Behind a robot's lower axis, two 6 mm cords and an energy chain, 23 wide and 15 high, need a bed to lie and roll on from x = 30 to 680. The axis's side wall is at y = 62.5, with M4 threads at z = 20 and x = 62.5, 202.5, 342.5, 482.5 and 622.5, and a cover seam that must stay free from z = 38; the machine bed is z = 0 and must not be touched. The chain runs on the line y = 87.5, and its fixed end, 39 mm wide, is held at x = 350 by two M3 fixings at y = 72 and 103, its axis 8 mm above what it stands on and at z = 13. Only the weight of chain and cords acts on it, indoors; 1,000 are needed a year.

The chain's axis at z = 13 puts the trough's floor at z = 5. In 2 mm sheet its underside is then at z = 3, clear of the machine bed. I use 5052-H32, which bends to a 2 mm inside radius without cracking. It is laser-cut and bent twice, then anodised.

The back flange rises to z = 28. That leaves room round the screws at z = 20 and stays 10 mm below the seam. The front lip rises to z = 17, above the chain's axis, so the lower run can't wander off. It also stiffens the free edge along all 650 mm.

Inside, the trough is 46 mm wide, which leaves 3.5 mm on each side of the chain's fixed end. Two 3 mm holes take pressed-in studs, so nothing has to be held from below, where there are only 3 mm. Cords rub along the edges, so these are broken after cutting and the corners are rounded to 3 mm.

The part in FreeCAD (millimetres):

```python
"""Cable trough."""

import math
import FreeCAD as App
import Part
from FreeCAD import Vector

AHEAD = Vector(1, 0, 0)
LEFT = Vector(0, 1, 0)
CLEAR = {3: 3.4, 4: 4.5, 5: 5.5, 6: 6.6, 8: 9}


def row(count, pitch, middle=0):
    return [middle + pitch * (k - (count - 1) / 2) for k in range(count)]


MOTOR_BLOCK_T = 20


class X:
    w = 125
    length = 645
    carriage_at = 352
    middle = MOTOR_BLOCK_T + length / 2


SHEET_T, SHEET_R, SHEET_CORNER = 2, 2, 3
CABLE_Y = 87.5
TROUGH_FROM, TROUGH_TO, TROUGH_W, TROUGH_Z, TROUGH_BACK, TROUGH_FRONT = 30, 680, 50, 3, 28, 17
TROUGH_SCREWS = [(x, 20) for x in row(5, 140, X.middle)]


class CHAIN:
    radius = 38
    pitch = 20
    links = 22


class CHAIN_END:
    holes = [(-7, y) for y in row(2, 31)]  # the first link begins at x = 0


STUD_HOLE = 3
MOVING_END_X, LOOP_X = X.carriage_at + 30, 530  # the loop rolls half as far as the carriage, and keeps 45 or more from the cords' ties
FIXED_END_X = round(2 * LOOP_X - MOVING_END_X + math.pi * CHAIN.radius - CHAIN.links * CHAIN.pitch)
CHAIN_STUDS = [(FIXED_END_X + x, CABLE_Y + y) for x, y in CHAIN_END.holes]

near, far = X.w / 2, X.w / 2 + TROUGH_W
length = TROUGH_TO - TROUGH_FROM
floor = TROUGH_Z + SHEET_T

section = [
    (near, TROUGH_BACK), (near, TROUGH_Z), (far, TROUGH_Z), (far, TROUGH_FRONT),
    (far - SHEET_T, TROUGH_FRONT), (far - SHEET_T, floor), (near + SHEET_T, floor), (near + SHEET_T, TROUGH_BACK),
]
points = [Vector(TROUGH_FROM, y, z) for y, z in section]
trough = Part.Face(Part.makePolygon(points + points[:1])).extrude(AHEAD * length)

# the bends, outside and inside
for z, radius in ((TROUGH_Z, SHEET_R + SHEET_T), (floor, SHEET_R)):
    bends = [e for e in trough.Edges if abs(e.Length - length) < 0.01 and abs(e.CenterOfMass.z - z) < 0.01]
    trough = trough.makeFillet(radius, bends)

# the upper corners of both walls
corners = [e for e in trough.Edges if abs(e.Length - SHEET_T) < 0.01 and e.CenterOfMass.z > TROUGH_FRONT - 1]
trough = trough.makeFillet(SHEET_CORNER, corners)

holes = [Part.makeCylinder(CLEAR[4] / 2, SHEET_T + 2, Vector(x, near - 1, z), LEFT) for x, z in TROUGH_SCREWS]
holes += [Part.makeCylinder(STUD_HOLE / 2, SHEET_T + 2, Vector(x, y, TROUGH_Z - 1)) for x, y in CHAIN_STUDS]
trough = trough.cut(holes)

result = trough
Part.show(result)
```
